A light rail trolley has two axles that turn with their wheels. One is driven by a toothed belt; the other only carries.

Positions are from the middle of the track:
- Wheel hubs, bore 25 mm, are fixed at ±783 mm with 8 mm cross pins. The rails carry 500 N a wheel at ±752 mm.
- Bearings, bore 25 mm, sit at ±810 mm. The driven axle has a third at 287 mm on the pulley's side.
- The belt runs at 322 mm and pulls up to 1,070 N. Its pulley's hub takes an 8 mm cross pin at 344 mm.
- Peak torque is 60 N m, at up to 170 rpm.
- The frame's legs stand 1,644 mm apart inside, up to 6 mm less after welding.
- Hubs, pulley and bearings must slide on from the ends.

It runs wet and dirty. Six axles a year.

Everything slides on from the ends, so the axle has one diameter throughout. It is C45 tube, 25 mm with a 4 mm wall, sawn, cross-drilled, ground and hard-chromed to 24.96 mm. The tube weighs 3.4 kg where a solid bar would weigh 6.3 kg, and keeps nearly 80% of its bending strength.

The worst place is the pulley's pin hole. The wheels bend the axle with 500 × 58 mm = 29 N m, and the belt adds about 34 N m at right angles, together 45 N m. With the hole taken out, the section modulus is about 685 mm³, so the bending stress is about 65 MPa. The torque adds up to 25 MPa of shear in the full tube. At the hole's edge the bending stress rises about 2.3 times, to 150 MPa. Plain C45 bears about 250 MPa in rotation, and hard chrome can take a third of that, which leaves about 165 MPa. The axle holds, but with only a tenth to spare at peak torque.

Cross pins need only three 8 mm holes and no long keyways. Both axles get all three, so there is one drawing and the carrying axle has a hole to spare. At 1,634 mm long, it keeps 2 mm from each leg even in the narrowest frame.

The model, in CadQuery:

```python
"""Live axle. Precision tube along X, ground all over so that bearings and pulley slide on. It is too long for the mill, so cross pins stand in for keys"""

import cadquery as cq

BACK_TO_BACK = 1360
BACK_Y = BACK_TO_BACK / 2
HUB_L = 85
AXLE_D = 25
HUB_FLANGE_T = 10
BED_W = 1660
LEG_WALL = 8
SHIM, SHIMS = (96, 56, 1), 3  # left out or added, they take up 6 either way in the width of the welded frame
LEG_FACE = BED_W / 2 - LEG_WALL
UNIT_FACE = LEG_FACE - SHIMS * SHIM[2]
LIVE_AXLE_L = 2 * (UNIT_FACE - 2)
AXLE_WALL = 4
CROSS_PIN = (8, 45)
LIVE_AXLE_D = AXLE_D - 0.04  # h9 with its chrome
BELT_W = 20
BELT_Y = -322

HUB_PIN_Z = HUB_FLANGE_T + 8
PULLEY_PIN_Z = BELT_W / 2 + 12
WHEEL_PIN_Y, PULLEY_PIN_Y = BACK_Y + HUB_L + HUB_PIN_Z, BELT_Y - PULLEY_PIN_Z

pin_holes = (
    cq.Workplane("XY", origin=(0, 0, -AXLE_D / 2))
    .pushPoints([(at, 0) for at in (-WHEEL_PIN_Y, PULLEY_PIN_Y, WHEEL_PIN_Y)])
    .circle(CROSS_PIN[0] / 2)
    .extrude(AXLE_D)
)

axle = (
    cq.Workplane("YZ", origin=(-LIVE_AXLE_L / 2, 0, 0))
    .circle(LIVE_AXLE_D / 2)
    .circle(AXLE_D / 2 - AXLE_WALL)
    .extrude(LIVE_AXLE_L)
    .cut(pin_holes)
)

result = axle
```
